A drone's arm folds on a steel pin. Two bushes, one in each cheek of the arm's aluminium socket, carry the arm on that pin.

Measured along the pin from the socket's middle:
- The cheeks reach from 17 to 28 mm on either side, each with a plain 14.00 mm bore.
- The fork that holds the pin has its inner faces at 29.1 mm on either side. The socket must not rub on them, and end play should stay near 0.2 mm in all.
- The pin measures 9.96 mm.
- A plastic roller for cables, 14.5 mm in bore, fills the space between the cheeks up to 16.75 mm either side. It must turn on the bushes, clear of the pin.

Each bush bears up to 12 kN across the pin in flight, at rest. It turns only when the arm is folded by hand, through 127 degrees. It gets rain and fertiliser mist. 3,200 are needed a year.

The load is high but the movement slow and rare, so pressure decides the material. On a 10 mm bore 15 mm long, 12 kN is 80 MPa. Most plain plastics would creep under that; phosphor bronze bears it, and stands the wet without a coating. The bush is turned complete from bar.

The outside is 14.03 mm, a 0.03 mm press in the cheek's bore, with a slim taper at the entering end to start it straight.

A 20 mm flange, 1 mm thick, lies between cheek and fork. Two of them make the socket 58 mm wide in a 58.2 mm gap, which leaves the 0.2 mm of end play and keeps aluminium off aluminium.

The body is 14 mm long in an 11 mm cheek. The 3 mm that stand out on the inside are the roller's journals, so it never touches the pin.

The model, in build123d:

```python
"""Hinge bush. z = 0 is the cheek's outer face, 28 mm from the socket's middle; the flange lies above it, and the body reaches down toward the middle."""

from build123d import *

PIN_D = 10
BUSH_D = 14
BUSH_L = 14
BUSH_FLANGE = (20, 1)


def outline(points, plane=Plane.XY):
    """A sketch through corners (x, y) or (x, y, radius)."""
    with BuildSketch(plane) as sketch:
        Polygon(*[p[:2] for p in points], align=None)
        for x, y, radius in [p for p in points if len(p) > 2]:
            fillet(sketch.vertices().sort_by_distance((x, y, 0))[0], radius)
    return sketch.sketch


def hinge_bush_profile():
    r, bore, (flange, t) = BUSH_D / 2 + 0.015, PIN_D / 2, BUSH_FLANGE
    return [(bore, t), (bore, -BUSH_L), (r - 0.4, -BUSH_L), (r, 0.8 - BUSH_L), (r, 0), (flange / 2, 0), (flange / 2, 0.3), (flange / 2 + 0.3 - t, t)]


profile = hinge_bush_profile()

with BuildPart() as piece:
    revolve(outline(profile, Plane.XZ), Axis.Z)

result = piece.part
```
